- Body of a robot mower's rear wheel, under a soft tyre of 208 mm outside diameter and 43.5 mm width.
- Distances run outward from the wheel's inner face.
- Shaft: 12 mm, with two flats 9 mm apart from 10.5 to its end at 31; the end is tapped M5.
- Gearbox: a standing boss of 30 mm diameter reaches to 6.
- Outer cover: 170 mm across, seated at 34, on five bosses for 2.9 mm screws at radius 50. No screw may show outside. A 13 mm hole in the cover's middle, closed by a plug, gives access to the shaft's M5 screw once the cover is on.
- Peak torque 7.3 N m; up to 100 N of weight, more in knocks.
- Mud, wet grass, frost.
- The tyre must never creep on the rim.
- 40,000 a year.

Creep of the tyre is best ruled out by moulding it straight onto the rim, so I want a plastic that a soft elastomer bonds to. PP-GF30 does that, and it is stiff and indifferent to water.

The rim is about 178 mm across and 3 mm thick. A 3 mm web closes the inner side against mud. It starts 8 mm in, which clears the gearbox boss by 2 mm. Ten ribs run from hub to rim and carry the weight.

The hub grips the flats over 20 mm. At peak torque the plastic sees about 35 MPa at the edges of the flats, roughly half its strength; on half that length it would be at its limit. A 3 mm floor lies on the shaft's end, and the M5 screw clamps it there.

Five hollow pillars take the cover's screws from the inner side, so that nothing shows outside.

CAD program (FreeCAD, mm):

```python
"""Drive wheel."""

import FreeCAD as App
import Part
from FreeCAD import Vector
from math import cos, radians, sin, tan

WALL, FINE_DRAFT = 3, 0.6
SMALL_CLEAR = 3.3
RIM_R = 89
WHEEL_WIDTH = 43.5
CAP_R = 85
CAP_SCREW_R = 50
CAP_SEAT_Z = 34
WEB_Z = 8
SHAFT = 12
HUB_FLATS = 9
HUB_SEAT = 20


def slope(angle):
    return tan(radians(angle))


def polar(r, angle):
    return r * cos(radians(angle)), r * sin(radians(angle))


def rectangle(x0, x1, y0, y1, z):
    corners = [(x0, y0), (x1, y0), (x1, y1), (x0, y1), (x0, y0)]
    return Part.makePolygon([Vector(x, y, z) for x, y in corners])


def block(x0, x1, y0, y1, z0, z1, draft):
    """A prism that has the outline at z0 and narrows toward z1; a negative draft widens it."""
    less = abs(z1 - z0) * slope(draft)
    ends = [rectangle(x0, x1, y0, y1, z0), rectangle(x0 + less, x1 - less, y0 + less, y1 - less, z1)]
    return Part.makeLoft(ends, True, True)


def peg(d, z0, z1, at=(0, 0), draft=FINE_DRAFT):
    """A round boss or core that is d across at z0 and narrows toward z1."""
    high = abs(z1 - z0)
    way = Vector(0, 0, 1 if z1 > z0 else -1)
    return Part.makeCone(d / 2, d / 2 - high * slope(draft), high, Vector(*at, z0), way)


def rod(d, z0, z1, at=(0, 0)):
    return Part.makeCylinder(d / 2, z1 - z0, Vector(*at, z0))


def lead_in(d, z, size=0.5):
    """A cone that chamfers the mouth of a bore at z; the bore runs up from there."""
    return Part.makeCone(d / 2 + size, 0, d / 2 + size, Vector(0, 0, z))


def turned(corners):
    """A profile of (r, z) corners, revolved about z."""
    outline = Part.makePolygon([Vector(r, 0, z) for r, z in [*corners, corners[0]]])
    return Part.Face(outline).revolve(Vector(0, 0, 0), Vector(0, 0, 1), 360)


def double_d(d, flats, z0, z1):
    return rod(d, z0, z1).common(Part.makeBox(flats, 2 * d, z1 - z0, Vector(-flats / 2, -d, z0)))


def cap_screws():
    return [polar(CAP_SCREW_R, 36 + 72 * k) for k in range(5)]


def rim_profile():
    """Where the tyre is bonded to the rim."""
    return [(RIM_R + 0.25, 0), (RIM_R - 0.25, WHEEL_WIDTH)]


def cap_screw_wells():
    return [peg(6.6, CAP_SEAT_Z - WALL, WEB_Z - 1, at, -FINE_DRAFT) for at in cap_screws()]


def make_wheel():
    """Its web closes the inner face; hub, ribs and pillars lie under the cover."""
    top, floor = WEB_Z + WALL, CAP_SEAT_Z - WALL
    wheel = turned([*rim_profile(), (CAP_R + 0.9, WHEEL_WIDTH), (CAP_R + 0.5, top), (0, top), (0, WEB_Z), (RIM_R - 3.2, WEB_Z), (RIM_R - 3, 0)])
    hub = peg(20, CAP_SEAT_Z, top - 1, draft=-FINE_DRAFT)
    pillars = [peg(11, CAP_SEAT_Z, top - 1, at, -FINE_DRAFT) for at in cap_screws()]
    wheel = wheel.fuse([hub, *pillars]).removeSplitter()
    rib = block(9, RIM_R - 2, -0.9, 0.9, CAP_SEAT_Z, top - 1, -FINE_DRAFT)
    ribs = [rib.rotated(Vector(0, 0, 0), Vector(0, 0, 1), 18 + 36 * k) for k in range(10)]
    wheel = wheel.fuse(ribs).removeSplitter()
    wheel = wheel.cut([double_d(SHAFT + 0.12, HUB_FLATS + 0.2, floor - HUB_SEAT, floor), rod(5.5, floor, CAP_SEAT_Z)])
    wheel = wheel.cut([rod(SHAFT + 1.4, WEB_Z, floor - HUB_SEAT), lead_in(SHAFT, floor - HUB_SEAT, 0.7)])
    wheel = wheel.cut([*cap_screw_wells(), *(rod(SMALL_CLEAR, floor, CAP_SEAT_Z, at) for at in cap_screws())])
    return wheel.removeSplitter()


result = make_wheel()
Part.show(result)
```
